Design the seat that catches a turntable's striker, an upright hardened cylinder of 24 mm diameter, at the end of each swing and centres it sideways. The striker arrives level and nearly straight, overlaps the seat over 40 mm of height, and presses with up to 1 kN, about 50 times a day for years, amid grinding dust; when home, its axis lies 28.9 mm in front of a flat backing 50 mm wide and 40 mm high, from which two M8 screws, 32 mm apart on a level line through the middle, reach about 11 mm into the seat. Sixty a year are wanted.

Repeated landings on the same two lines would dent soft steel, so the block is 42CrMo4, hardened after machining. It is sawn from flat bar to 50 × 40 × 20 mm, and the vee is milled across its full height.

The vee opens at 120° and is 5 mm deep. Each flank slopes 30° from square to the push. That is above the angle of sliding friction of hard steel on steel, so a striker that lands off centre slides home and does not stick. It touches 6 mm either side of the middle, inside the vee's 17.3 mm mouth. Each flank then takes 1000 / (2 sin 60°) = 580 N.

A 3 mm groove along the bottom gives the cutter a run-out and dust a place to go. The two M8 threads run right through and are tapped before hardening. They lie outside the vee, with about 3 mm of steel between.

The model, in CadQuery:

```python
"""Vee block, lying on its back: its height runs along y, z = 0 is the face with the vee, and the backing is at z = -20."""

import math
import cadquery as cq

VEE_W = 50
VEE_T = 20
VEE_H = 40
VEE_ANGLE = 120
VEE_DEPTH = 5
VEE_SCREWS = 32
VEE_RELIEF = 3


def make_vee_block():
    half = VEE_DEPTH * math.tan(math.radians(VEE_ANGLE / 2))
    vee = (
        cq.Workplane("XZ")
        .polyline([(-half, 0), (0, -VEE_DEPTH), (half, 0)])
        .close()
        .extrude(VEE_H, both=True)
    )
    relief = (
        cq.Workplane("XZ")
        .slot2D(2 * VEE_DEPTH + VEE_RELIEF, VEE_RELIEF, 90)
        .extrude(VEE_H, both=True)
    )
    return (
        cq.Workplane("XY")
        .workplane(offset=-VEE_T)
        .box(VEE_W, VEE_H, VEE_T, centered=(True, True, False))
        .faces(">Z")
        .workplane(origin=(0, 0, 0))
        .rarray(VEE_SCREWS, 1, 2, 1)
        .hole(8)
        .cut(vee)
        .cut(relief)
    )


result = make_vee_block()
```
